Each folding arm of a survey drone turns on one upright post between two decks. Make 400 a year.

Datum: the lower deck's upper face, z up.

- The upper deck's underside is at z = 49 mm. Both decks are 2.5 mm thick, with a 6 mm hole on the post's axis.
- The arm turns on two plain bushes of 8 mm bore and 6 mm length, centred 42 mm apart about mid-height.
- The arm must bear 27 N m at its root, twice the moment of full thrust; this tries to tip the post.
- The post must also set the two decks' holes in line with each other.
- The arm is folded by hand, a few times a day, in dust.
- The decks must be clamped to the post and stay removable.

The tipping moment reaches the decks as a couple: 27 N m / 51.5 mm is 520 N at each end. Screws in clearance holes would let the decks shift under that, so the post has its own spigots, 5.98 mm in diameter, in the 6 mm holes. They also line up the decks.

Each spigot is 2.3 mm long, 0.2 mm short of the deck's thickness, so a washer clamps the deck against the shoulder and not the spigot's end. An M4 thread, 11 mm deep, leaves 1 mm of wall round it. Shear there is 520 / 15.5 = 34 MPa, low for aluminium 6061-T6.

The body is turned, then centreless ground to 7.94 mm, and the spigots are turned to 5.97 mm. An anodised coat of 10 µm adds about 0.01 mm to each diameter, so the body ends at 7.95 mm, which gives the 8 mm bushes 0.05 mm of running play. The part is symmetrical end to end, and anodising protects it from wear and damp.

The model, in build123d:

```python
"""Pivot post. Its spigots set both plates to each other, and carry the arm's moment in shear."""

from math import radians, sin, tan
from build123d import *

HIGH = (Align.CENTER, Align.CENTER, Align.MAX)
PITCH = {2: 0.4, 3: 0.5, 4: 0.7, 5: 0.8, 6: 1.0, 12: 0.75}
PLATE = 2.5
FRAME_GAP = 49
PIVOT_D, RUNNING_PLAY = 8, 0.05
SPIGOT_D, SPIGOT_PLAY, SPIGOT_L, PIVOT_TAP = 6, 0.02, PLATE - 0.2, 11  # the pivot post's ends, in finish-milled holes of both plates


def outline(*corners):
    """A face through corners (x, y, radius)."""
    with BuildSketch() as face:
        with BuildLine():
            ends = []
            for before, (x, y, radius), after in zip(corners[-1:] + corners, corners, corners[1:] + corners):
                tip = Vector(x, y)
                back, ahead = (Vector(before[:2]) - tip).normalized(), (Vector(after[:2]) - tip).normalized()
                half = radians(back.get_angle(ahead)) / 2
                ends.append((tip + back * radius / tan(half), tip + ahead * radius / tan(half)))
                if radius:
                    ThreePointArc(ends[-1][0], tip + (back + ahead).normalized() * (radius / sin(half) - radius), ends[-1][1])
            for (_, start), (end, _) in zip(ends, ends[1:] + ends):
                Line(start, end)
        make_face()
    return face.sketch


def section(*corners):
    """Half a section through the z axis: (radius, z) or (radius, z, fillet)."""
    return Plane.XZ * outline(*[(*c, 0)[:3] for c in corners])


def tapped(d, depth):
    """The room of a blind tapped hole, from z = 0 downward."""
    with BuildPart() as hole:
        Cylinder(d / 2, depth, align=HIGH)
        Cylinder((d - PITCH[d]) / 2, depth + 3 * PITCH[d], align=HIGH)
    return hole.part


POST_R, SPIGOT_R = (PIVOT_D - RUNNING_PLAY) / 2, (SPIGOT_D - SPIGOT_PLAY) / 2
POST_END = [(SPIGOT_R - 0.3, SPIGOT_L), (SPIGOT_R, SPIGOT_L - 0.3), (SPIGOT_R, 0), (POST_R - 0.3, 0), (POST_R, -0.3)]  # from its shoulder

with BuildPart() as pivot:
    revolve(section((0, -SPIGOT_L), *[(r, -z) for r, z in POST_END], *[(r, FRAME_GAP + z) for r, z in reversed(POST_END)], (0, FRAME_GAP + SPIGOT_L)))
    with Locations(Pos(0, 0, FRAME_GAP + SPIGOT_L), Pos(0, 0, -SPIGOT_L) * Rot(180, 0, 0)):
        add(tapped(4, PIVOT_TAP), mode=Mode.SUBTRACT)

result = pivot.part
```
